The front bearing of a servo motor sits in an aluminium bracket whose bore opens slightly when warm. Its outer ring must be clamped so that it neither creeps nor moves along.

Measured from the bracket's rear end face: the outer ring, 62 mm in diameter, stands out 2.8 mm. You may press on it outside a 54 mm circle only; the seal and inner ring further in must stay free. Three M5 screws come through the bracket from the front, on a 71 mm circle at 120°, and reach 5.3 mm past its face. They are tightened to about 1,500 N each and can't be reached from behind. The motor's winding begins 8.2 mm behind the face. The frame round all this has an 87 mm bore. 8,000 a year; it works at about 90 °C in dry air.

With the screws coming from the front, the clamp has to be its own nut. It is therefore 5 mm of S355 steel, blanked in a press, recessed on a lathe, tapped and zinc-plated. Aluminium threads this short would still hold 1,500 N about four times over, but an aluminium plate would bend three times as far between the screws and the ring.

A flat plate laid on the ring would end 7.8 mm behind the bracket and almost touch the winding. I sink a recess, 62.2 mm in diameter and 2.5 mm deep, over the ring instead. The back then lies at 5.3, 2.9 mm clear, and the ring centres the plate. Because the recess is 0.3 mm shallower than the ring stands out, the lip bears on the ring before the plate can touch the bracket.

The 55 mm bore leaves a lip 3.5 mm wide on the ring. Outside, a 74 mm disc grows three round lugs at the screws, and these reach 41 mm from the axis, inside the frame's 43.5.

The part in build123d (millimetres):

```python
"""Bearing retainer. It is recessed over the bearing, which centres it, and so stands 2.9 mm clear of the winding.

z = 0 is its face toward the bracket, 0.3 mm behind the bracket's rear end face; z runs toward the winding.
"""

import math
from build123d import *

RETAINER_PCD = 71
FRONT_BEARING = (30, 62, 16)
RETAINER_T, RETAINER_LIP, RETAINER_BORE, RETAINER_D, RETAINER_LUG, RETAINER_PLAY = 5, 2.5, 55, 74, 11, 0.2
UP = (Align.CENTER, Align.CENTER, Align.MIN)


def polar(radius, angle):
    return radius * math.cos(math.radians(angle)), radius * math.sin(math.radians(angle))


RETAINER_ANGLES = (90, 210, 330)
RETAINER_HOLES = [polar(RETAINER_PCD / 2, a) for a in RETAINER_ANGLES]
RETAINER_RECESS = FRONT_BEARING[1] + RETAINER_PLAY

with BuildPart() as retainer:
    with BuildSketch() as plate:
        Circle(RETAINER_D / 2)
        with PolarLocations(RETAINER_PCD / 2, 3, RETAINER_ANGLES[0]):
            Circle(RETAINER_LUG / 2)
        fillet(plate.vertices().filter_by(lambda v: abs(math.hypot(v.X, v.Y) - RETAINER_D / 2) < 0.01 and abs(v.Y) > 1), 2.5)
        Circle(RETAINER_BORE / 2, mode=Mode.SUBTRACT)
    extrude(amount=RETAINER_T)
    Cylinder(RETAINER_RECESS / 2, RETAINER_T - RETAINER_LIP, align=UP, mode=Mode.SUBTRACT)
    with Locations(*RETAINER_HOLES):
        Hole(5 / 2)

result = retainer.part
```
